People will lift this motor by its cable. The part you are designing anchors the cable in its plastic outlet, so that no pull or twist reaches the small plugs inside.

The cable has a soft round jacket, 8 mm across, over eight cores that must not be cut or crushed. Measured outward along the cable from the anchor's inner face, the outlet offers:

- a hexagon socket 11.1 mm across flats and 0.8 mm deep;
- then a round bore of 9.2 mm, ending 6.1 mm from the inner face;
- then a lip of 8.1 mm, which the cable passes.

The anchor goes in from the inside, with the cable already through it. Pull is 100 N outward; twist comes from handling. Indoors, up to about 100 °C. One per motor, 20,000 a year.

Pull and twist should be held by shape, because adhesive alone is hard to trust on a soft jacket. A thin ferrule with a hexagon flange does both.

It is turned from hexagon bar in brass C260, which is soft enough to crimp. The flange is 11 mm across flats and 0.8 mm thick. Under 100 N it presses on the socket's floor with 100/38 = 2.6 MPa, and its flats stop the twist. No shape holds the ring against a push inward, and 0.8 mm of travel would free the flats, so adhesive keeps the flange in its socket.

The sleeve starts 9.1 mm outside and 8.1 mm inside, so it slides over the jacket. Crimping forms three inner teeth of 6.6 mm bore, 1.4 mm apart, with 7.3 mm between them. They sink 0.7 mm into the jacket. Six lengthwise folds keep the cable from turning in the ring.

The ring is tumbled before crimping, so no sharp edge cuts the jacket. The grip itself has to be proved by a pull test.

CAD program (CadQuery, mm):

```python
"""Cable ring."""

import math
import cadquery as cq

RING_D = 9.1
RING_BORE = 8.1
RING_L = 6
RING_FLANGE_AF = 11
RING_FLANGE_T = 0.8
CRIMP_TEETH, CRIMP_PITCH, CRIMP_TOOTH_D, CRIMP_WAIST_D, CRIMP_RAMP, CRIMP_FOLD_W = 3, 1.4, 6.6, 7.3, 0.8, 0.5


def around_axis(profile):
    """A ring or round from its half section (radius, z)."""
    return cq.Workplane("XZ").polyline(profile).close().revolve(360, (0, 0, 0), (0, 1, 0))


crimped = True

bore = RING_BORE / 2
first = (RING_FLANGE_T + RING_L - (CRIMP_TEETH - 1) * CRIMP_PITCH) / 2
waist = [((CRIMP_WAIST_D if k % 2 else CRIMP_TOOTH_D) / 2, first + k * CRIMP_PITCH / 2) for k in range(2 * CRIMP_TEETH - 1)]
start, end = (bore, waist[0][1] - CRIMP_RAMP), (bore, waist[-1][1] + CRIMP_RAMP)
inside = [(bore, 0), *([start, *waist, end] if crimped else []), (bore, RING_L)]
outside = [(math.sqrt(r**2 + (RING_D / 2) ** 2 - bore**2), z) for r, z in inside[::-1]]

ferrule = (
    cq.Workplane("XY")
    .polygon(6, 2 * RING_FLANGE_AF / math.sqrt(3))
    .circle(bore)
    .extrude(RING_FLANGE_T)
    .union(around_axis(inside + outside))
)
if crimped:
    folds = (
        cq.Workplane("XY", origin=(0, 0, first))
        .polarArray((CRIMP_TOOTH_D + CRIMP_WAIST_D) / 4 + 0.05, 0, 360, 6)
        .rect((CRIMP_WAIST_D - CRIMP_TOOTH_D) / 2, CRIMP_FOLD_W)
        .extrude((CRIMP_TEETH - 1) * CRIMP_PITCH)
    )
    ferrule = ferrule.union(folds)

result = ferrule
```
